A small pinion drives a ring gear in a robot's wrist, and a fitter must be able to set their backlash. Your part carries the pinion's two bearings and makes that adjustment, 0.1 mm closer or further.

Levels rise from the wrist's lower face. The pinion's axis is 52 mm from the gear's. The housing's 34 mm bore lies 0.4 mm to one side of the pinion's axis, square to the line between the gears, from level 3 up to 90. Below it is a recess, 40.4 mm wide and 3 deep, which a cover closes.

Bearings, 22 mm outside and 6 wide, start at level 18 and end at 83; their outer rings are glued. The pinion's teeth, 19 mm over the tips, lie at levels 4 to 15. The gear, 89 mm over its tips, lies at 4 to 14.

Two M5 set screws enter at level 36, on the side away from the gear, 7 mm either side of the bore's axis.

The pinion pushes with up to 690 N. 300 a year.

The bore's 0.4 mm offset invites an eccentric. If the bearing seats lie 0.4 mm off the sleeve's outside axis, a turn of 15° moves the pinion by 0.4 x sin 15° = 0.1 mm, almost straight toward or away from the gear.

I turn it from C45 bar, 33.98 mm outside to turn closely in the 34 mm bore. The two 22.02 mm seats are bored in eccentric jaws. Between them the bore is 19 mm, which leaves a shoulder for each outer ring.

A flat, 13 mm from the axis, faces the set screws. One screw backs off while the other drives in, and both tightened lock the sleeve.

A flange of 40 mm, 3 mm thick, fills the recess, where the cover nips it and fixes the height.

Below the lower bearing the bore opens to 26 mm, to clear the pinion's teeth. The gear's tips come within 7.5 mm of the pinion's axis, so I mill away that side of the skirt and flange.

The model, in build123d:

```python
"""Pinion sleeve, upright on the axis of its outside.

The wrist's lower face, level 0 in the brief, is at z = -104. The gear lies toward -y, and the pinion's axis 0.4 toward -x.
Only the x and y of SLEEVE_LOCK count from the gear's axis.
"""

import math
from typing import NamedTuple
from build123d import *

METRIC = {3: (0.5, 3.4, 5.5, 2.5), 4: (0.7, 4.5, 7, 3), 5: (0.8, 5.5, 8.5, 4), 6: (1, 6.6, 10, 5), 8: (1.25, 9, 13, 6),
          10: (1.5, 11, 16, 8), 12: (1.75, 13.5, 18, 10), 16: (2, 18, 24, 14)}
DRILL_POINT = 0.182
GLAND_PITCH = 1.5  # cable glands, M20 to M32
CUT = Mode.SUBTRACT


def along_y(x=0, z=0):
    """An axis across the robot. Its second coordinate runs down."""
    return Plane((x, 0, z), x_dir=(1, 0, 0), z_dir=(0, 1, 0))


def along_z(x=0, y=0):
    return Plane((x, y, 0))


Y = along_y()
Z = along_z()


def grid(us, vs):
    return [(u, v) for u in us for v in vs]


def rounded(points):
    """A face through corners (u, v) or (u, v, radius)."""
    corners, turns = [Vector(*p[:2]) for p in points], []
    for k, p in enumerate(points):
        here = corners[k]
        a, b = (corners[k - 1] - here).normalized(), (corners[(k + 1) % len(points)] - here).normalized()
        r, half = p[2] if len(p) > 2 else 0, math.radians(a.get_angle(b)) / 2
        turns.append([here + a * (r / math.tan(half)), here + (a + b).normalized() * (r / math.sin(half) - r), here + b * (r / math.tan(half))] if r else [here])
    return joined(turns)


def joined(turns):
    edges = []
    for turn, following in zip(turns, turns[1:] + turns[:1]):
        if len(turn) == 3:
            edges.append(Edge.make_three_point_arc(*turn))
        if (turn[-1] - following[0]).length > 1e-6:
            edges.append(Edge.make_line(turn[-1], following[0]))
    return Face(Wire(edges))


def oblong(u0, v0, u1, v1, r=0):
    return rounded([(u0, v0, r), (u1, v0, r), (u1, v1, r), (u0, v1, r)])


def spun(axis, profile):
    return Solid.revolve(axis.location * (Plane.XZ * rounded(profile)), 360, Axis(axis.origin, axis.z_dir))


def spin(axis, profile, mode=Mode.ADD):
    """Revolves a profile of (radius, level[, corner radius]) about an axis."""
    revolve(axis.location * (Plane.XZ * rounded(profile)), Axis(axis.origin, axis.z_dir), mode=mode)


class Bore(NamedTuple):
    """A machined round from level mouth to level floor. core: already open; spigot: left standing; fit: a seat, with its lead-in."""
    axis: Plane
    d: float
    mouth: float
    floor: float
    core: float = 0
    fit: bool = False
    spigot: float = 0

    def solids(self):
        r, up, inner = self.d / 2, math.copysign(1, self.mouth - self.floor), self.spigot / 2
        rim = [(r, self.mouth - up * LEAD), (r + LEAD, self.mouth)] if self.fit else [(r, self.mouth)]
        return [spun(self.axis, [(inner, self.floor), (r, self.floor), *rim, (inner, self.mouth)])]


class Flat(NamedTuple):
    """A milled rectangle (u0, v0, u1, v1) with the cutter's radius in its corners."""
    axis: Plane
    area: tuple
    mouth: float
    floor: float
    r: float = 10

    def solids(self):
        return [Solid.extrude(self.axis.offset(self.floor) * oblong(*self.area, self.r), self.axis.z_dir * (self.mouth - self.floor))]


class Holes(NamedTuple):
    """kind: drill, spot (flat-bottomed), tap or ream. Blind ones end in the drill's point. sink: (diameter, level) of a counterbore."""
    axis: Plane
    at: list
    d: float
    mouth: float
    floor: float
    kind: str = "drill"
    blind: bool = False
    sink: tuple = None
    point: float = DRILL_POINT

    @property
    def up(self):
        return math.copysign(1, self.mouth - self.floor)

    @property
    def pitch(self):
        return METRIC.get(self.d, [GLAND_PITCH])[0]

    @property
    def pilot(self):
        """Diameter and end of the drilled hole."""
        if self.kind == "tap":
            return round(self.d - self.pitch, 2), self.floor - self.up * 2 * self.pitch * self.blind
        if self.kind == "ream":
            return round(self.d - 0.15, 2), self.floor - self.up * self.blind
        return self.d, self.floor

    def solids(self):
        r, (pilot, end) = self.d / 2, self.pilot
        pilot = self.d if self.kind == "ream" else pilot
        profile = [(0, self.mouth)] + ([(self.sink[0] / 2, self.mouth), (self.sink[0] / 2, self.sink[1]), (r, self.sink[1])] if self.sink else [(r, self.mouth)])
        profile += [(r, self.floor), (pilot / 2, self.floor), (pilot / 2, end)] if self.kind == "tap" and self.blind else [(r, end)]
        profile += [(0, end - self.up * pilot * self.point * self.blind)]
        hole = spun(Z, profile)
        return [hole.moved(self.axis.location * Pos(u, v)) for u, v in self.at]

    def threads(self):
        ends = lambda u, v: [tuple(self.axis.from_local_coords((u, v, w))) for w in (self.mouth, self.floor)]
        return [{"male": False, "d": self.d, "pitch": self.pitch, **dict(zip(("from", "to"), ends(u, v)))} for u, v in self.at if self.kind == "tap"]


LEAD = 0.8  # lead-in chamfer of the seats


def machine(cuts):
    """Takes seats, flats and holes out of the part that is being built."""
    if cuts:
        add([solid for cut in cuts for solid in cut.solids()], mode=CUT)


J6_MODULE = 1
J6_PINION_TEETH = 17
J6_GEAR_TEETH = 87
J6_PINION_Y = J6_MODULE * (J6_PINION_TEETH + J6_GEAR_TEETH) / 2
J6_SLEEVE_D = 34
SLEEVE_THROW = 0.4  # the pinion's sleeve is eccentric: 15 degrees each way move the spur mesh by 0.1
WRIST_FACE = -104
LOBE_END = 76
SLEEVE_SPAN, SLEEVE_FLANGE, SLEEVE_FLAT = (-86, -21), (40, WRIST_FACE + 3), 13  # its bearings' span; its flange's diameter and seat; its flat, from its axis
SLEEVE_LOCK = Holes(along_y(SLEEVE_THROW, -68), grid((-7, 7), [0]), 5, LOBE_END, J6_PINION_Y + SLEEVE_FLAT, "tap")  # two set screws on the flat turn the sleeve and lock it


def tube_profile(outside, inside, c=0.5):
    """Steps (diameter, from, to), outside and inside, as one profile with chamfered ends."""
    out = [(d / 2, z) for d, a, b in outside for z in (a, b)]
    hole = [(d / 2, z) for d, a, b in inside for z in (a, b)] or [(0, out[0][1]), (0, out[-1][1])]
    def eased(line, way):
        (r0, z0), (r1, z1) = line[0], line[-1]
        return [(r0 + way * c, z0), (r0, z0 + c), *line[1:-1], (r1, z1 - c), (r1 + way * c, z1)] if c and r0 and r1 else line
    return eased(out, -1) + eased(hole, 1)[::-1]


SEAT_6900 = 22.02
PLAY = 0.04  # half of it is taken off the sleeve's outside diameter
PINION_SLEEVE = tube_profile([(SLEEVE_FLANGE[0], WRIST_FACE, SLEEVE_FLANGE[1]), (J6_SLEEVE_D - PLAY / 2, SLEEVE_FLANGE[1], SLEEVE_SPAN[1])], [(26, WRIST_FACE, SLEEVE_SPAN[0]), (19, *SLEEVE_SPAN)])
SLEEVE_SEATS = [Bore(along_z(-SLEEVE_THROW), SEAT_6900, end, end + depth, core=19, fit=True) for end, depth in zip(SLEEVE_SPAN, (6, -6))]
SLEEVE_CUTS = [Flat(Z, (-30, -30, 30, 4), WRIST_FACE - 1, SLEEVE_SPAN[0], 5), Flat(Y, (-20, -SLEEVE_LOCK.axis.origin.Z - 5, 20, 5 - SLEEVE_LOCK.axis.origin.Z), J6_SLEEVE_D / 2, SLEEVE_FLAT, 4)]


def up(z):
    return Pos(0, 0, z)


profile = PINION_SLEEVE
cuts = SLEEVE_SEATS + SLEEVE_CUTS

with BuildPart() as piece:
    spin(Z, profile)
    machine(cuts)

result = piece.part
```
